A robot's hub motor has a fixed axle that lies in a slot under a suspension arm. The cap clamps it there from below.
- The axle is 16 mm round with two level flats, 14 apart. The upper flat seats in the arm.
- Datum: the axle's axis. The arm's underside is 1.5 mm above it, and the arm is 40 mm wide along the axle.
- The arm has four M6 threads, 12 mm either side of its middle along the axle and 15 mm either side of the axis across it. Their screws are tightened to 9 kN each.
- The motor's peak torque, 15 N m, tries to turn the axle.
- The wheel turns 9 mm outboard of the arm.
- Needed: 4,000 a year.

All the preload must reach the axle, so the cap may never touch the arm. A groove 16.1 wide and 1 mm deep takes the lower flat, which leaves a 7.5 mm gap to the arm. The flat is 7.7 mm wide, so 36 kN holds about 36 x 3.9 = 140 N m before the axle rocks, against 15.

The preload then sets the thickness. Two screws a side pull with 18 kN on a lever of about 13 mm: 235 N m at the middle. Under the groove a 15 mm cap has 14 mm left, and 40 x 14² / 6 = 1,307 mm³ gives 180 MPa. That is inside the yield of 6061-T6, about 240. A 12 mm cap would see 290 and bend.

The block is 40 x 44, sawn from flat bar, then grooved and drilled 6.6 for the screws.

The model, in FreeCAD:

```python
"""Axle cap, drawn upside down: z points down, away from the axle, and x runs along it.
Origin: the middle of the grooved face, 6 mm below the axle's axis."""

import FreeCAD as App
import Part
from FreeCAD import Vector

CLEAR = {3: 3.4, 4: 4.5, 5: 5.5, 6: 6.6, 8: 9.0, 10: 11.0}


def pairs(*spots):
    """Each spot on the left and on the right."""
    return [(s * spot[0], *spot[1:]) for spot in spots for s in (-1, 1)]


AXLE_D = 16
ARM_W = 40
CAP_SCREWS, AXLE_CAP = pairs((12, -15), (12, 15)), (ARM_W, 44, 15)


def drills(spots, d, start=-20, end=900):
    """Round holes along Z, at spots (x, y)."""
    return [Part.makeCylinder(d / 2, end - start, Vector(x, y, start)) for x, y in spots]


CAP_GROOVE = 1.0

length, width, height = AXLE_CAP
cap = Part.makeBox(length, width, height, Vector(-length / 2, -width / 2, 0))

groove_w = AXLE_D + 0.1
groove = Part.makeBox(60, groove_w, CAP_GROOVE + 1, Vector(-30, -groove_w / 2, -1))
cap = cap.cut(groove)

for hole in drills(CAP_SCREWS, CLEAR[6]):
    cap = cap.cut(hole)

result = cap.removeSplitter()
Part.show(result)
```
